We need the underside of a toy robot's foot. It closes a moulded ABS shell and takes the ankle's screws. Z is from the shell's lower rim, Y to the rear.

- The opening at the rim runs X ±15.5 and Y −6.5 to 39.5, with corners of 1.5 mm radius. Its walls lean in by 3 degrees, the toe wall by 19.
- The shell's roof lies at Z 5.5 to 7.0, with 4.65 mm holes at (0, 22.8) and (0, 29.2).
- On the roof lies a metal bracket, 0.91 mm thick. Two 2 mm tapping screws, 7 mm long, come down through it.
- At (±9, 1) the shell has posts that end at Z 1.5, with 2.7 mm holes.
- An adhesive rubber pad covers rim and underside.

A child may pull the foot with 70 N, all of it through the screws. Left and right feet are alike: 60,000 a year.

The screws must clamp bracket, shell and sole together, so the sole carries two 4.4 mm bosses that pass up through the roof's holes. They end at Z 6.9, 0.1 mm below the roof's face. The screws therefore draw the sole's ribs hard against the roof, and the bracket doesn't ride on the bosses. The pilot holes run right through, and the rubber pad covers them.

The plate is 1.5 mm thick and flush with the rim. At the rim it has 0.2 mm of room at the sides and heel. At the toe it stops at Y −5.85, since the wall there has already leaned in to about −6.0 at the plate's top.

Ribs 1.1 mm thick form a grid up to the roof and stiffen the foot. Two 2.5 mm pegs hold the toe in line, where there is no screw. I mould it in ABS like the shell, with all features on one side so that it draws straight.

The model, in CadQuery:

```python
"""Sole."""

from math import radians, tan
import cadquery as cq

WALL = 1.5
RIB = 1.1
PIN_DRAFT = 0.6
LEAD_IN = 0.3
PILOT_D = 1.6
BOSS_D = 4.4
FOOT_W = 34
TOE = -8
HEEL = 41
FOOT_H = 8
PAD_T = 1
FOOT_SCREWS, TOE_PEGS, TOE_PEG_D = [(0, 22.8), (0, 29.2)], [(-9, 1), (9, 1)], 2.5


def turned(profile):
    """A body round Z through (diameter, z) from one end to the other."""
    points = [(0, profile[0][1]), *((d / 2, z) for d, z in profile), (0, profile[-1][1])]
    return cq.Workplane("XZ").polyline(points).close().revolve(360, (0, 0, 0), (0, 1, 0))


def pin(d, root, tip, taper=0, lead=LEAD_IN):
    """Round post, d across at the tip, which has a lead-in."""
    wide = d + 2 * (tip - root) * tan(radians(taper))
    return turned([(wide, root), (d, tip - lead), (d - 2 * lead, tip)])


def pilot(mouth, end, lead=LEAD_IN):
    """Drafted hole for 2 mm tapping screws."""
    spread = (mouth - end) * tan(radians(PIN_DRAFT))
    wide = PILOT_D + spread
    return turned([(wide + 2 * lead, mouth), (wide, mouth - lead), (PILOT_D - spread, end)])


def make_sole():
    """The bracket's screws draw its ribs up against the foot top; two pegs locate the toe.
    Z is from the floor, under the 1 mm rubber pad: the shell's rim lies at Z 1 here"""
    top, under = PAD_T + WALL, FOOT_H - WALL
    y0, y1 = TOE + WALL + 0.65, HEEL - WALL - 0.2
    sole = (
        cq.Workplane("XY", origin=(0, (y0 + y1) / 2, PAD_T))
        .rect(FOOT_W - 2 * (WALL + 0.2), y1 - y0)
        .extrude(WALL)
        .edges("|Z")
        .fillet(1.6)
    )

    rib_y0, rib_y1 = 7, HEEL - 4
    for x in (-9, 9):
        sole = sole.union(
            cq.Workplane("XY", origin=(x, (rib_y0 + rib_y1) / 2, top))
            .rect(RIB, rib_y1 - rib_y0)
            .extrude(under - top, taper=PIN_DRAFT)
        )
    for y in (9, 17, 35):
        sole = sole.union(
            cq.Workplane("XY", origin=(0, y, top))
            .rect(18, RIB)
            .extrude(under - top, taper=PIN_DRAFT)
        )

    boss = pin(BOSS_D, top, FOOT_H - 0.1, PIN_DRAFT)
    hole = pilot(FOOT_H - 0.1, PAD_T)
    for x, y in FOOT_SCREWS:
        sole = sole.union(boss.translate((x, y, 0))).cut(hole.translate((x, y, 0)))

    peg = pin(TOE_PEG_D, top, top + 3)
    for x, y in TOE_PEGS:
        sole = sole.union(peg.translate((x, y, 0)))
    return sole


result = make_sole()
```
